The bonnet of a robot is hinged to the front edge of a thin steel rear cover. That edge needs a support across the whole hood, which also ties the cover to the frame.

- The hood is 1,096 mm wide inside.
- Four hinges stand 150 and 450 to each side of the middle. Together they pass on up to 1.5 kN from the bonnet and its gas struts, in any direction across the beam.
- Two frame arms, 529 to each side of the middle, lie 25.4 below the cover's sheet. Each takes an M8 screw from above, 22 behind the hinge line.
- Behind the hinge line there is room for 70, up to a service opening.
- The support is welded to the cover's sheet. Outdoors; 40 a year.

The gap between sheet and arms is 25.4, a stock size, so a length of 25.4 x 38.1 box tube fills it without packing. Laid flat, it gives the sheet 38 mm of support behind the hinges.

I take the four hinge loads of 375 N on a span of 1,058: 172 N m in the middle. With a 3 mm wall and corners rounded to 6, the tube sees 75 MPa in its weaker direction, 59 in the other, and 86 in the worst slanting direction between them. S235 is enough, and welds well to the cover.

It is sawn to 1,090 mm, 3 short of the hood's side at each end, so it drops in without trimming. One 9 mm hole near each end goes through both walls for the M8 screw, drilled in a jig. The tube needs no bends and no fittings of its own.

The model, in FreeCAD:

```python
"""Hinge beam."""

import FreeCAD as App
import Part
from FreeCAD import Vector

SKIN = 1.9
CLEAR = {3: 3.4, 4: 4.5, 5: 5.5, 6: 6.6, 8: 9, 10: 11, 12: 13.5, 16: 17.5, 20: 22}  # clearance holes, ISO 273
SIDES = (-1, 1)  # right, left
POST = 38.1
POST_WALL = 3
HALF = 550
INSIDE = HALF - SKIN
BOW = (25.4, 38.1)


def slab(width, height, y0, y1, r):
    """A bar along y, width in z and height in x, with its long edges rounded."""
    bar = Part.makeBox(height, y1 - y0, width, Vector(-height / 2, y0, -width / 2))
    return bar.makeFillet(r, [e for e in bar.Edges if e.BoundBox.YLength > 1])


def box_tube(width, height, wall, y0, y1):
    r = 2 * wall
    outer = slab(width, height, y0, y1, r)
    return outer.cut(slab(width - 2 * wall, height - 2 * wall, y0, y1, r - wall))


POST_Y = INSIDE - POST / 2


def make_hinge_beam():
    """Under the rear cover's front edge. The origin is the tube's middle, 22 behind the hinge line and 12.7 below the cover's sheet; x points forward, y along the tube, z up."""
    beam = box_tube(*BOW, POST_WALL, 3 - INSIDE, INSIDE - 3)
    holes = [Part.makeCylinder(CLEAR[8] / 2, 400, Vector(0, s * POST_Y, -200)) for s in SIDES]
    return beam.cut(holes)


result = make_hinge_beam()
Part.show(result)
```
